Two lamp housings hang from one level bar, which also lets them tilt. We need 150 bars a year.

Measure from the bar's middle. A split clamp 40 mm wide grips it there and can be bored to suit. The bar must stop at 20° up and 90° down. For this the clamp has 6 mm pins sticking out of both sides, 27 mm from the bar's axis, behind it and 22° above and below level.

Each housing swings on an upright 10 mm pin 46 mm out. An M10 locking screw passes through 23 mm further out. The housing's two lugs are 22 mm apart, with a 2 mm friction washer inside each. The housing's mounting plate sweeps round at 38 mm from the swing axis, 45° each way. A pull on its handle bends the bar with 117 N m at the pin.

The middle must turn in a clamp, while the ends need flat friction faces. Bright C45 bar, 35 mm in diameter, gives the round part without turning. Beyond 28 mm from the middle, both sides are milled to leave 18 mm, which fills the gap between the washers.

At the swing pin's hole about 20 × 18 mm of section remains, and the stress is 117,000/(20 × 18²/6) = 108 MPa. The pin's hole is reamed for a press fit. The locking screw's hole is 10.2 mm.

The bar is 160 mm long with 1 mm chamfers. Its corners pass 37.8 mm from the swing axis, so only 0.2 mm clears the mounting plate; the length must be held closely.

Two holes for 6 mm cross pins, 23.2 mm out, lean 35° back from upright. The pins then meet the clamp's stops at 20° and 90°.

The model, in OpenSCAD:

```openscad
// Crossbar.

$fn = 96;

TILT_UP = 20;
TILT_DOWN = 90;
DOWEL_PRESS = 0.02;
BAR_D = 35;
BAR_FLATS = 18;
BAR_SHOULDER = 28;
BAR_HALF = 80;
SWING_Y = 46;
SWING_PIN = 10;
STOP_PIN = 6;
TILT_PIN_Y = 23.2;
SWING_SCREW = 10;
SWING_CLAMP_R = 23;
BOTH = [-1, 1];

CROSS_PIN_TILT = (TILT_DOWN - TILT_UP) / 2;

// A pair of holes through the bar, at y either side of the middle, leaning by tilt about the bar's axis.
module bores(diameter, y, tilt = 0) {
    for (s = BOTH)
        translate([0, s * y, 0])
            rotate([0, -tilt, 0])
                cylinder(h = 2 * BAR_D, d = diameter, center = true);
}

module chamfered_bar(chamfer) {
    rotate([90, 0, 0])
        hull() {
            cylinder(h = 2 * BAR_HALF, d = BAR_D - 2 * chamfer, center = true);
            cylinder(h = 2 * (BAR_HALF - chamfer), d = BAR_D, center = true);
        }
}

difference() {
    chamfered_bar(1);
    for (s = BOTH, t = BOTH)
        translate([0, s * (BAR_SHOULDER + 30), t * (BAR_FLATS / 2 + 10)])
            cube([BAR_D + 2, 60, 20], center = true);
    bores(SWING_PIN - DOWEL_PRESS, SWING_Y);
    bores(SWING_SCREW + 0.2, SWING_Y + SWING_CLAMP_R);
    bores(STOP_PIN - DOWEL_PRESS, TILT_PIN_Y, CROSS_PIN_TILT);
}
```
